Round the funnel of a colour picture tube goes a shell that keeps the earth's magnetic field off the beams and carries two degaussing loops, each 160 by 80 mm on the centre line of its bundle and 8 thick, above and below. Measure from the rear face of the tube's lugs, on its axis. The glass is 296 by 228 mm at 19, 272 by 208 at 44, 170 by 132 at 94 and, by then round, 92 across at 114. The implosion band round it, 299 by 231 mm, ends at 12. A yoke 124 mm across starts at 126. The lugs take 4.8 mm screws at x ±152, y ±118. Screw pillars 14 mm thick pass at x ±161, y ±77. A 42 mm anode cap sits on the upper slope, 85 mm above the axis at 69. Two M4 earth screws are needed. The air is warm and dry; 150,000 a year.

The field has to be led round the tube, so the shell must be soft magnetic steel. With degaussing at every switch-on, 0.5 mm DC01 will do, and it draws well. It gets 8 µm of zinc after pressing.

The form follows the glass. A nearly upright skirt, 302 by 234 mm inside at 24 mm depth, leaves about 3 mm to the glass and, further forward, 1.75 to the implosion band. Sloping walls then run in to 210 by 160 mm at 114. Corner radii of 25 mm let it be drawn; trimming and piercing come afterwards, so the holes don't stretch.

Four ears with 6 mm holes go under the tube's own screws, with 0.6 mm of play all round. The flange is cut back 8.5 mm round each pillar, 1.5 clear. The rear mouth, 180 by 130 mm, gives access to the yoke's front.

Each slope has a 60 mm opening, the upper one for the anode cap, and four 4.5 mm holes for the loops' ties. Two more take the earth screws.

The model, in FreeCAD:

```python
"""Tube shield."""

import FreeCAD as App
import Part
from FreeCAD import Vector

PILLAR_X = 161
PILLAR_Z = 77
PILLAR_D = 10
LUG_X = 152
LUG_Z = 118
SHIELD_T, SHIELD_BEND, EAR_R = 0.5, 3, 8
SHIELD = [(0, 303, 235, 25.5), (24, 302, 234, 25), (114, 210, 160, 25)]  # inside: depth, width, height, radius
SHIELD_MOUTH, ANODE_HOLE, EAR_HOLE = (180, 130, 30), 60, 6
SHIELD_BONDS = [(-96.5, 0), (96.5, 0)]
COIL = (160, 80)
COIL_D = 8
TIE_HOLE = 4.5
LUGS = [(sx * LUG_X, sz * LUG_Z) for sz in (1, -1) for sx in (1, -1)]
PILLARS = [(sx * PILLAR_X, sz * PILLAR_Z) for sz in (1, -1) for sx in (1, -1)]
BOND_HOLE = 4.5


def on_slope(low, high):
    """A frame midway up the top face between two rows (depth, width, height, radius); z points outward."""
    rise, fall = high[0] - low[0], (low[2] - high[2]) / 2
    return App.Placement(
        Vector(0, (low[2] + high[2]) / 4, (low[0] + high[0]) / 2),
        App.Rotation(Vector(0, 0, 1), Vector(0, rise, fall)),
    )


COIL_SEAT = on_slope(*SHIELD[1:]) * App.Placement(Vector(0, 0, SHIELD_T), App.Rotation())


def rounded(width, height, radius, z=0):
    x, y = width / 2, height / 2
    cx, cy = x - radius, y - radius
    up = Vector(0, 0, 1)
    return Part.Wire([
        Part.makeCircle(radius, Vector(cx, cy, z), up, 0, 90),
        Part.makeLine(Vector(cx, y, z), Vector(-cx, y, z)),
        Part.makeCircle(radius, Vector(-cx, cy, z), up, 90, 180),
        Part.makeLine(Vector(-x, cy, z), Vector(-x, -cy, z)),
        Part.makeCircle(radius, Vector(-cx, -cy, z), up, 180, 270),
        Part.makeLine(Vector(-cx, -y, z), Vector(cx, -y, z)),
        Part.makeCircle(radius, Vector(cx, -cy, z), up, 270, 360),
        Part.makeLine(Vector(x, -cy, z), Vector(x, cy, z)),
    ])


def rows_loft(rows, grow=0):
    sections = [
        rounded(width + 2 * grow, height + 2 * grow, radius + grow, z)
        for z, width, height, radius in rows
    ]
    return Part.makeLoft(sections, True, True)


def edges_round(shape, z):
    """The edges that run round the shell at height z, without the flange's rim."""
    _, width, height, _ = SHIELD[0]
    edges = []
    for edge in shape.Edges:
        c = edge.CenterOfMass
        if abs(c.x) < 0.6 * width and abs(c.y) < 0.6 * height and abs(c.z - z) < 1:
            edges.append(edge)
    return edges


def shield_form(grow):
    """The drawn shell on its flange: 0 gives the punch, the sheet's thickness the outside."""
    foot, knee, top = SHIELD
    rows = [
        (grow, *foot[1:]),
        (knee[0] + grow / 5, *knee[1:]),
        (top[0] + grow, top[1] - 0.7 * grow, top[2] - 0.7 * grow, top[3] - 0.35 * grow),
    ]
    flange = Part.makeBox(2 * foot[1], 2 * foot[2], 20, Vector(-foot[1], -foot[2], grow - 20))
    form = rows_loft(rows, grow)
    form = form.makeFillet(4 * SHIELD_BEND + grow, edges_round(form, knee[0]))
    form = form.makeFillet(SHIELD_BEND + grow, edges_round(form, top[0] + grow))
    form = form.fuse(flange)
    return form.makeFillet(SHIELD_BEND + SHIELD_T - grow, edges_round(form, grow))


def cylinders(points, radius, height):
    return [Part.makeCylinder(radius, height, Vector(x, y, 0)) for x, y in points]


_, width, height, radius = SHIELD[0]
rim = SHIELD_BEND + SHIELD_T + 0.5
depth = 2 * SHIELD[2][0]
outline = Part.Face(rounded(width + 2 * rim, height + 2 * rim, radius + rim)).extrude(Vector(0, 0, depth))
outline = outline.multiFuse(cylinders(LUGS, EAR_R + 1, depth))
mouth = Part.Face(rounded(*SHIELD_MOUTH)).extrude(Vector(0, 0, depth))
outline = outline.cut(
    cylinders(PILLARS, PILLAR_D / 2 + 3.5, depth)
    + cylinders(LUGS, EAR_HOLE / 2, depth)
    + cylinders(SHIELD_BONDS, BOND_HOLE / 2, depth)
    + [mouth]
).removeSplitter()
shield = shield_form(SHIELD_T).cut(shield_form(0)).common(outline)

ties = [sx * COIL[0] / 2 + side * (COIL_D + 1) / 2 for sx in (-1, 1) for side in (-1, 1)]
coil_holes = [Part.makeCylinder(ANODE_HOLE / 2, 4, Vector(0, 0, -2))]
coil_holes += [Part.makeCylinder(TIE_HOLE / 2, 4, Vector(x, 0, -2)) for x in ties]  # for the ties
coil_holes = Part.makeCompound(coil_holes)
coil_holes.Placement = COIL_SEAT
for turn in (0, 180):
    shield = shield.cut(coil_holes.rotated(Vector(0, 0, 0), Vector(0, 0, 1), turn))

result = shield
Part.show(result)
```
